Each arm of a moving light's yoke gets one cover over its steel upright and what that carries: the belt drive in one arm, the head's loose leads in the other. Origin: the tilt axis, on the upright's inner face; depths are outward.
- The upright is 2 mm thick, 68.2 wide, with a round top of 34.1 radius. It has 3.9 mm holes 78 below the axis, 22 either side. Lower down it is 57.7 wide.
- On one arm's upright: a belt wheel of 31.7 radius, up to 16.5 deep, with a hub screw up to 21 deep. A pinion 110 below the axis is up to 16 deep. The belt runs between them.
- On the other arm's upright: leads that come out along the axis and bend down, up to 24 deep.
- A box on the head swings over the arm's top and down past its sides, 95 degrees each way. Its flat underside is 44 mm from the axis line and reaches up to 32.5 to the side.
- The base's roof is 143 below the axis.
- The outer face is in full view and should show no screws.
- Someone may lean on the arm's top with 100 N.
- Mains equipment, indoors; 6,000 a year.

The cover is a deep visible shell, so I mould it in flame-retardant ABS, 2 mm thick, parted at its rim with 1 degree of draft.

A 36.5 mm outside radius leaves 0.4 between its inside and the upright's edge. When someone leans on the top, the shell closes that gap and rests on steel. It also passes the swinging box with 7.5 mm to spare over the round top, and with 4.5 beside the straight sides at the ends of the tilt. At 26 deep it clears the hub screw by 3 mm, but in the other arm the leads' bend takes all the 24 inside, so the cover can't be shallower. The bottom ends 138 below the axis, 5 above the roof.

To keep the face clean, the screws come through the upright from the head's side into two bosses. These stand outside the belt's runs. The price is an angle driver at assembly. Three thin rests, one between the belt's runs and two low down, hold the face off the upright.

The bosses' walls are 2.5 mm thick and the rests 3 mm where they meet the 2 mm face, which on a plain face would leave sink marks in full view. So the inside of the face has a groove round each root, 0.6 deep and 1.2 wide, and the bosses' holes run 0.6 into the face too. That leaves 1.4 mm of face there. The grooves lessen the sink but don't end it, so the outside gets a spark-eroded texture to hide what is left. I keep it to Ra 1.6 µm, as a coarser one would scuff on the sides' 1 degree of draft.

The face has a bevelled edge and a shallow ridge, and the foot leans in by 9 mm.

CAD program (OpenSCAD, mm):

```openscad
// Arm cover.

$fn = 96;
eps = 0.01;

DRAFT = 1; // enough for a spark-eroded outside of Ra 1.6, no coarser
THICK = 2;
AXIS_Z = 138;
ARM_R = 36.5;
ARM_DEPTH = 26;
ARM_FLAT = 28;
ARM_BEVEL = 7.5;
ARM_RIDGE = 1.5;
COVER_WALL = 2;
KNEE_Z = 24.5;
KNEE_IN = 9;
HEEL = [8, 4.5];
ARM_SCREWS = [[-22, -78], [22, -78]];
ARM_RESTS = [[-22, -110], [22, -110], [0, -43]];
GROOVE = 0.6; // depth in the face, round the roots of bosses and rests

// A solid of revolution about z, through [diameter, z] corners.
module turned(profile) {
    rotate_extrude()
        polygon([for (p = profile) [p[0] / 2, p[1]]]);
}

module at_points(points) {
    for (p = points)
        translate([p[0], p[1], THICK])
            children();
}

// Round-topped and bevelled, with a ridge down its face and a knee that leans in.
// The open back can be extended below z = 0, for use as a cutter.
module arm_body(inset = 0, below = 0) {
    knee = KNEE_Z - AXIS_Z;
    bottom = inset - AXIS_Z;
    depth = ARM_DEPTH - inset;
    side = ARM_DEPTH - ARM_BEVEL - inset / 2;
    bevel = 54;
    r = ARM_R - inset;
    top_r = r - side * tan(DRAFT);
    top_h = depth - side + 1;
    end_r = top_r - top_h * tan(bevel);

    lean = [0, -KNEE_Z, -KNEE_IN];
    shin = lean * (1 + 1 / norm(lean));

    x = ARM_R - HEEL[0] - inset / 4;
    dx = HEEL[0];
    dy = HEEL[1];

    module ridge() {
        polygon([
            [0, depth],
            [2 * ARM_FLAT, depth - 2 * ARM_RIDGE],
            [0, 2 * depth],
            [-2 * ARM_FLAT, depth - 2 * ARM_RIDGE]
        ]);
    }

    module section() {
        difference() {
            polygon([
                [-r, 0],
                [r, 0],
                [top_r, side],
                [end_r, side + top_h],
                [-end_r, side + top_h],
                [-top_r, side]
            ]);
            ridge();
        }
    }

    module body() {
        difference() {
            hull()
                for (y = [0, -AXIS_Z])
                    translate([0, y, 0]) {
                        translate([0, 0, -below])
                            cylinder(h = side + below, r1 = r + below * tan(DRAFT),
                                     r2 = top_r, $fn = 192);
                        translate([0, 0, side])
                            cylinder(h = top_h, r1 = top_r, r2 = end_r, $fn = 192);
                    }
            rotate([90, 0, 0])
                linear_extrude(4 * AXIS_Z, center = true)
                    ridge();
            // below the knee
            translate([-2 * AXIS_Z, knee - AXIS_Z, -2 * AXIS_Z])
                cube([4 * AXIS_Z, AXIS_Z, 4 * AXIS_Z]);
        }
    }

    module outline() {
        polygon([
            [-x, bottom],
            [x, bottom],
            [x + 9 * dx, bottom + 9 * dy],
            [0, 2 * AXIS_Z],
            [-x - 9 * dx, bottom + 9 * dy]
        ]);
    }

    intersection() {
        hull() {
            body();
            translate([0, knee + eps, 0] + shin)
                rotate([90, 0, 0])
                    linear_extrude(eps)
                        section();
        }
        hull() {
            translate([0, 0, -below])
                linear_extrude(eps)
                    offset(delta = below * tan(DRAFT))
                        outline();
            translate([0, 0, 2 * depth])
                linear_extrude(eps)
                    offset(delta = -2 * depth * tan(DRAFT))
                        outline();
        }
    }
}

// bosses for 3.5 tapping screws
module boss() {
    turned([[2.8, 0], [7, 0], [7.5, ARM_DEPTH], [2.3, ARM_DEPTH]]);
}

module rest() {
    turned([[0, 0], [2.4, 0], [3.2, ARM_DEPTH], [0, ARM_DEPTH]]);
}

// grooves against sink marks; the bosses and rests stand in them
module boss_groove() {
    turned([[0, 0], [10.5, 0], [9.6, ARM_DEPTH], [0, ARM_DEPTH]]);
}

module rest_groove() {
    turned([[0, 0], [6.2, 0], [5.3, ARM_DEPTH], [0, ARM_DEPTH]]);
}

module grooves() {
    intersection() {
        union() {
            at_points(ARM_SCREWS) boss_groove();
            at_points(ARM_RESTS) rest_groove();
        }
        arm_body(COVER_WALL - GROOVE);
    }
}

module cover() {
    intersection() {
        union() {
            at_points(ARM_SCREWS) boss();
            at_points(ARM_RESTS) rest();
        }
        arm_body(COVER_WALL / 2);
    }
    difference() {
        arm_body();
        arm_body(COVER_WALL, below = 1);
        grooves();
    }
}

cover();
```
